Design the removable cover for a service socket on the front of a servo drive. It is taken off with a fingernail, a few times in the drive's life, and must not fall off in transit.

All positions are from the centre of the seat, in the plane of the case's front face.

- Seat: 17.9 mm wide, 16.4 mm high, 2.5 mm deep.
- For the first 1.2 mm of its depth the seat is 0.5 mm wider, on the left. In the middle of that step a pocket, 3 mm high and 0.5 mm wide, goes on to the seat's full depth and takes the stub of the cover's gate.
- Behind it a frame, open 16.5 × 16.5 mm, runs back to 10 mm deep and ends in a square edge. Above and below, the space behind that edge is free.
- The USB socket is 10.9 mm wide and 12 mm high, centred 1.8 mm to the left. It starts 4.5 mm deep.
- The cover should lie flush with the front face.
- Indoor cabinet; flame-retardant material, as the case holds mains parts.
- 20,000 a year.

The cover needs springy catches and a flame rating, so I mould it in PC-ABS V0 as one piece.

A 1.3 mm plate fits the seat with 0.15 mm of play all round. On it, a raised pad and a separate grip bar come up flush with the front. The gap beside the bar gives a nail its hold.

Two hooks, 4 mm wide, run back along the top and bottom of the frame, where there is room beside the socket. Their barbs catch 0.9 mm behind the frame's edge. Both sides of each barb are ramped, so the cover pushes in and levers out without anyone pressing the hooks.

Each hook thins from 1.1 mm at its root to 0.55 mm at the tip. Bent by 0.9 mm over 8.8 mm, a 1 mm hook strains about 1.5 × 0.9 / 8.8² = 1.7%, acceptable for occasional use. Even then it clears the socket by about 0.4 mm.

The part in CadQuery (millimetres):

```python
"""Port cover. A plate with a raised pad and a grip bar, and two hooks.

x runs right, y back from the case's front face, z up; the seat's centre is at x = 18.15, z = 15.9.
"""

import cadquery as cq

FRONT_WALL = 2.5
PORT_X, PORT_Z, PORT_H, PORT_SUNK, PORT_T = (8.7, 27.1), 15.9, 16.4, 1.2, 1.3
PORT_PADS = ((9.9, 22.5), (23.6, 26))
PORT_FRAME_Y = 10
HOOK_X = (16, 20)
HOOK_L = 10.7
BARB = 1.1
GATE_POCKET_DEEP = 0.5
PORT_PLAY = 0.15
PORT_SEAT_X = (PORT_X[0] + GATE_POCKET_DEEP, PORT_X[1])


def at_y(x, y):
    """Sketch in x and z, centred on the port's height; the normal is -y."""
    return cq.Workplane("XZ", origin=(x, y, PORT_Z))


def about(middle, size):
    return middle - size / 2, middle + size / 2


x, z, tip = (PORT_SEAT_X[0] + PORT_PLAY, PORT_SEAT_X[1] - PORT_PLAY), about(PORT_Z, PORT_H - 2 * PORT_PLAY), FRONT_WALL + HOOK_L
cover = at_y(sum(x) / 2, PORT_SUNK).rect(x[1] - x[0], z[1] - z[0]).extrude(-PORT_T)

for pad in PORT_PADS:
    outline = cq.Sketch().rect(pad[1] - pad[0], PORT_H - 2.4).vertices().fillet(0.3)
    cover = cover.union(at_y(sum(pad) / 2, PORT_SUNK).placeSketch(outline).extrude(PORT_SUNK, taper=2))

for edge, way in zip(z, (1, -1)):  # hooks with a ramp each way, tapered to clear the socket as they bend
    hook = [(FRONT_WALL, 0), (PORT_FRAME_Y, -0.05), (PORT_FRAME_Y + BARB, -BARB), (PORT_FRAME_Y + BARB + 0.5, -BARB), (tip, -0.05),
            (tip, 0.5), (PORT_FRAME_Y, 0.9), (FRONT_WALL, 1.1)]
    cover = cover.union(
        cq.Workplane("YZ", origin=(HOOK_X[0], 0, 0))
        .polyline([(y, edge + way * v) for y, v in hook])
        .close()
        .extrude(HOOK_X[1] - HOOK_X[0])
    )

for side, way in zip(HOOK_X, (1, -1)):  # draft on their flanks
    cover = cover.cut(
        cq.Workplane("XY")
        .polyline([(side, FRONT_WALL), (side, PORT_FRAME_Y + 5), (side + way * 0.2, PORT_FRAME_Y + 5)])
        .close()
        .extrude(2 * PORT_Z)
    )

result = cover
```
